Each folding arm of a quadcopter clicks into place, open or packed. A sprung cam under the hinge does this. Heights are from the arm's underside, on the hinge axis, up positive.

- Guide in the hull, from −0.3 to −5.5: bore 7.8 mm, crossed by a slot 3.2 x 12
- Arm above: bore 7.8, 4 deep, which the cam centres; radial notches out to radius 6.5 with 45° flanks. The packed notch is 2.6 wide and 1 deep. The open one is 3.2 wide and 1.3 deep, so that one flank alone bears
- Spring: 5.3 outside, standing at −5.5, 8.2 long when fitted, 21 N
- Floor under the cam at −5.5
- Must hold 0.032 N·m of motor torque with a threefold margin, yet fold by hand
- Cam and spring stay together while being fitted
- 160,000 a year

The cam slides in its guide and over the arm at every fold, so it is moulded in acetal, which runs dry.

Its body is a cylinder 7.6 across. It runs from −4.2 to 3.8, so it guides in the hull and also centres the arm's bore. Two lugs, 3 wide and out to radius 5.9, sit in the slot and stop it turning.

Each lug ends in a tooth with 45° flanks, which reaches 0.9 above the arm's underside. The cam can sink 1.3 before it meets the floor, so the tooth clears the notch with 0.4 to spare. The lugs touch the arm between radii of 3.9 and 5.9. That gives 21 N × 4.9 mm = 0.10 N·m before friction, about three times the motor's torque.

The spring enters a blind bore from below and bears at 2.7. The bore is 5.22 there, so it grips the end coil by 0.08, and it widens by 2° a side toward its mouth for easy entry.

CAD program (FreeCAD, mm):

```python
"""Detent cam."""

import math
import FreeCAD as App
import Part
from FreeCAD import Vector

LEDGE_T = 5.5
CAM_D = 7.6
CAM_LUG = (3, 5.9)
CAM_Z = (-4.2, 3.8)
TOOTH = 1
COIL_GRIP = 0.08  # the cam's bore grips the spring's end coil, so that the two stay together
HINGE_SPRING = dict(wire=0.8, outer=5.3, coils=5, fitted=8.2, free=10.5)


def slope(degrees):
    return math.tan(math.radians(degrees))


def both(half):
    """An outline from its half at x > 0."""
    return [*half, *((-x, z) for x, z in reversed(half))]


def outline(points, y):
    """A face at y: a polygon of (x, z)."""
    corners = [Vector(x, y, z) for x, z in points]
    return Part.Face(Part.makePolygon(corners + corners[:1]))


def turned(profile):
    """Revolves an outline of (radius, z) about z."""
    return outline(profile, 0).revolve(Vector(0, 0, 0), Vector(0, 0, 1), 360)


def make_detent_cam():
    low, high = CAM_Z
    cam = turned([(0, low), (CAM_D / 2, low), (CAM_D / 2, high - 0.4), (CAM_D / 2 - 0.4, high), (0, high)])
    half = CAM_LUG[0] / 2
    lug = outline(both([(half, low), (half, TOOTH + 0.3 - half), (0.4, TOOTH - 0.1)]), -CAM_LUG[1])
    cam = cam.fuse(lug.extrude(Vector(0, 2 * CAM_LUG[1], 0))).removeSplitter()
    bore_r = (HINGE_SPRING["outer"] - COIL_GRIP) / 2
    depth = HINGE_SPRING["fitted"] - LEDGE_T - low
    bore = Part.makeCone(bore_r + slope(2) * depth, bore_r, depth, Vector(0, 0, low))
    return cam.cut(bore).removeSplitter()


result = make_detent_cam()
Part.show(result)
```
